An engraver's deck has a 14 mm wide slot through which a drive nut's carrier moves. Chips fall through it towards live electronics and must be caught.

Datum: middle of the front bearing block's lower front edge; y back, z up, mm.
- Two bearing blocks, 48 wide, square-edged, undersides at z 0: y 0 to 16 and y 257 to 269. Each has two M4 threads in its underside, x ±14, at y 8 and y 263.
- Slot above: y 12 to 261; deck underside at z 46.
- The carrier between the blocks is 44 wide up to z 33 and reaches down to z 4.
- A switch and its screw cross over at x 14 to 37, lowest point z 37.
- Leads lie 9 below the datum.
- Load: chips only. It must come off from below for emptying.
- 200 a year.

Chips need a floor and two sides; the bearing blocks already close the ends. So the part is a plain channel, 269 mm long, laser-cut from 1.5 mm DC01 and folded twice. Zinc plating protects it.

The inside is 48.6 mm wide. It slips over the 48 mm blocks with 0.3 mm a side and leaves the moving carrier 2.3 mm a side. The floor is to lie against the blocks' undersides, 4 mm below the carrier. As the blocks are drawn it can't: their square lower edges meet the bends' 1.5 mm inside radius and hold the floor 0.6 mm off. So the blocks' designer is asked for a 1.5 mm chamfer along the two lower side edges of each block, before the parts are made; with it the floor lies flat. A trough wide enough to clear square edges would leave a 1.5 mm gap beside each block, through which chips could reach the electronics.

The walls rise 36 mm, 3 mm past the carrier's wide lower part, and stop 1 mm short of the switch's screw. Four 4.5 mm holes take M4 screws from below, so the trough drops out without disturbing the drive.

The model, in CadQuery:

```python
"""Chip trough. Keeps what falls through the deck's slot from the electrics. Origin: under the bearing block's front edge"""

import cadquery as cq

SIDES = (-1, 1)
CLEAR = {3: 3.4, 4: 4.5, 5: 5.5, 6: 6.6, 8: 9.0}
SHEET, BEND_R = 1.5, 1.5
PLATE = 10
BUMPER = 3
Y_TRAVEL = 203
Y_MOTOR_Y = 116
Y_BEARING_Y = 160
Y_BEARING_T = 16
Y_END_T = 12
Y_BLOCK_W = 48
HANGER_Y = Y_BEARING_Y + Y_BEARING_T + BUMPER
HANGER_L = 32
Y_END_Y = HANGER_Y + HANGER_L + Y_TRAVEL + BUMPER
Y_MOUNTS = (Y_MOTOR_Y + PLATE / 2, Y_BEARING_Y + Y_BEARING_T / 2, Y_END_Y + Y_END_T / 2)
TROUGH_SCREWS = 14

half = Y_BLOCK_W / 2 + SHEET + 0.3  # the blocks need a 1.5 chamfer along their lower side edges, to clear the bends
length = Y_END_Y + Y_END_T - Y_BEARING_Y
height = 36

inside = (
    cq.Workplane("XY")
    .box(2 * (half - SHEET), length, height, centered=(True, False, False))
    .edges("|Y and <Z")
    .fillet(BEND_R)
)
trough = (
    cq.Workplane("XY", origin=(0, 0, -SHEET))
    .box(2 * half, length, height + SHEET, centered=(True, False, False))
    .edges("|Y and <Z")
    .fillet(BEND_R + SHEET)
    .cut(inside)
    .copyWorkplane(cq.Workplane("XY"))
    .pushPoints([(s * TROUGH_SCREWS, y - Y_BEARING_Y) for s in SIDES for y in Y_MOUNTS[1:]])
    .hole(CLEAR[4])
)

result = trough
```
